On a router's head, the main dust hose passes a steel bracket. There it is split in two, so that the moving lower length can be changed alone. This piece joins the two lengths at the bracket.

- The bracket is 6.35 mm thick and has a 140.2 mm hole.
- One hose comes from above and one from below. Each has a 140 mm bore, ends 8 mm from the bracket's face and is held by a worm clip. Each needs at least 30 mm of grip.
- The bore should narrow the hose as little as possible, without a ledge that catches chips.
- The hoses tug at it each time the head moves.
- 150 a year.

A plain tube through the bracket serves both hoses. It is thin-walled steel tube, 140 mm outside, which the hoses fit as they are, and it welds straight to the steel bracket so that their tugging can't work it loose.

The length is 90 mm. Centred in the 6.35 mm bracket, it stands out 41.8 mm on each side. The hose ends 8 mm off the face, which leaves 33.8 mm of grip, enough for the clip to sit fully on the tube.

A 2 mm wall leaves a 136 mm bore, 94% of the hose's area, and is still thick enough to weld and to resist the clip. The tube is sawn square and has no bead or flange inside or out. Left at that, its lower end would meet the rising chips as a square ledge, 2 mm high all round. So the bore has a 1.5 mm chamfer at 45° at both ends, which leaves an edge of only 0.5 mm and lets the tube go in either way up.

The part in build123d (millimetres):

```python
"""Main collar."""

from build123d import *

COLLAR_L = 90
COLLAR_WALL = 2
MAIN_BORE = 140
BORE_CHAMFER = 1.5  # leaves no ledge to catch the rising chips
CUT = Mode.SUBTRACT
ON_BASE = (Align.CENTER, Align.CENTER, Align.MIN)


def boss(d, z, at=(0, 0), mode=Mode.ADD):
    """A cylinder along z between two heights."""
    with Locations((*at, min(z))):
        Cylinder(d / 2, abs(z[1] - z[0]), align=ON_BASE, mode=mode)


def pipe(d, wall, length):
    boss(d, (0, length))
    boss(d - 2 * wall, (0, length), mode=CUT)


with BuildPart() as piece:
    pipe(MAIN_BORE, COLLAR_WALL, COLLAR_L)
    chamfer(piece.edges().filter_by(GeomType.CIRCLE).sort_by(SortBy.RADIUS)[:2], BORE_CHAMFER)  # both ends of the bore

result = piece.part
```
